One of two arms that hold a slewing fork's platform out in front of a lift carriage.

Datum: lower front corner of the carriage's side plate; x aft, z up, in mm.
- Side plate: aluminium, 15 thick, reaching aft and up from the datum. The arm lies against its inner face.
- Platform: 15 thick, z -60 to -45, x -673 to -195. Its edge is 15 inboard of the side plate's face.
- Fork: slews about x = -470, 265 inboard of the platform's edge. It sweeps a radius of 405 above z = 20.
- With the carriage down, a wheel motor 88 across lies below, its axis at x = -70, z = -112. It can rise by 3.
- An M12 sensor looks across at x = -55, z = 98.
- Load: 1.0 kN down at x = -470, in a side pick.
- The platform must sit square without adjustment.
- 200 a year, as light as practical.

The neighbours leave exactly 15 mm, so the arm is a flat 15 mm plate. It is laser-cut from 6061-T6 for low mass.

Under the fork it is a bar 70 mm deep, from z = -70 to 0. Where that bar ends, 1.0 kN at about 320 mm gives 26 MPa on 12,250 mm³. Further aft it steps up. The underside climbs at 45 degrees, since a straight one would meet the wheel motor at the lowest position. The top rises only behind the fork's sweep, to a head 110 mm deep that also holds the sensor.

Six M8 screws with sunk heads clamp the head to the side plate. The moment there is about 510 N m, up to 2.9 kN a screw, which friction alone may not hold. Two 6 mm dowels, 86 mm apart, back them up and set the angle. One has a round hole, the other an upright slot with 0.5 mm of room each way, so the spacing need not match exactly.

Four M8 screws enter the platform's edge.

The model, in OpenSCAD:

```openscad
// Right carriage arm. The brief's datum lies at x = 70, z = 70 here; y runs outward from the fork's slewing axis.

$fn = 96;
EPS = 0.01;

BOLT = 8;
CLEAR = 9;
CAP_HEAD = 13;
DOWEL = 6;
DOWEL_FLOAT = 0.5;  // the second dowel of a pair stands in a slot that points at the first, with so much room each way

PLATE_T = 15;
ARM_Y = 265;
SIDE_Y = ARM_Y + PLATE_T;
ARM = [
    [-575, 0, 0], [-25, 0, 30], [45, 70, 30], [150, 70, 6],
    [150, 180, 6], [-12, 180, 20], [-73, 70, 30], [-575, 70, 0]
];

// places on the plate as [x, z]
ARM_BOLTS = [for (x = [90, 132], z = [90, 125, 160]) [x, z]];
ARM_DOWELS = [[111, 82], [111, 168]];
PLATFORM_Z = 10;
PLATFORM_BOLTS = [for (x = [-545 : 128 : -161]) [x, PLATFORM_Z + PLATE_T / 2]];
GAP_SENSOR = [15, 168];  // it looks across, through this arm
GAP_SENSOR_D = 12;

function unit(v) = v / norm(v);
function xy(p) = [p[0], p[1]];

// The points of corner b between a and c, rounded by r.
function corner(a, b, c, r) =
    r == 0 ? [b] :
    let (
        u = unit(b - a),
        v = unit(c - b),
        turn = atan2(cross(u, v), u * v),
        side = sign(turn),
        centre = b - u * r * tan(abs(turn) / 2) + side * r * [-u[1], u[0]],
        start = atan2(-side * u[0], side * u[1]),
        steps = ceil($fn * abs(turn) / 360)
    )
    [for (i = [0 : steps]) centre + r * [cos(start + turn * i / steps), sin(start + turn * i / steps)]];

// A polygon; a corner [u, v, r] is rounded.
module outline(points) {
    n = len(points);
    polygon([
        for (i = [0 : n - 1])
            each corner(xy(points[(i + n - 1) % n]), xy(points[i]), xy(points[(i + 1) % n]), points[i][2])
    ]);
}

// Holes from the inner face of the plate outward.
module holes(points, d, depth = PLATE_T + EPS) {
    for (p = points)
        translate([p[0], ARM_Y - EPS, p[1]])
            rotate([-90, 0, 0])
                cylinder(d = d, h = depth + EPS);
}

module counterbored(points) {
    holes(points, CLEAR);
    holes(points, CAP_HEAD + 1, BOLT + 0.5);
}

module arm_slot() {
    hull()
        for (dz = [-DOWEL_FLOAT, DOWEL_FLOAT])
            holes([ARM_DOWELS[1] + [0, dz]], DOWEL);
}

module right_carriage_arm() {
    difference() {
        translate([0, SIDE_Y, 0])
            rotate([90, 0, 0])
                linear_extrude(PLATE_T)
                    outline(ARM);
        counterbored(ARM_BOLTS);
        holes([ARM_DOWELS[0]], DOWEL);
        holes(PLATFORM_BOLTS, CLEAR);
        holes([GAP_SENSOR], GAP_SENSOR_D);
        arm_slot();
    }
}

right_carriage_arm();
```
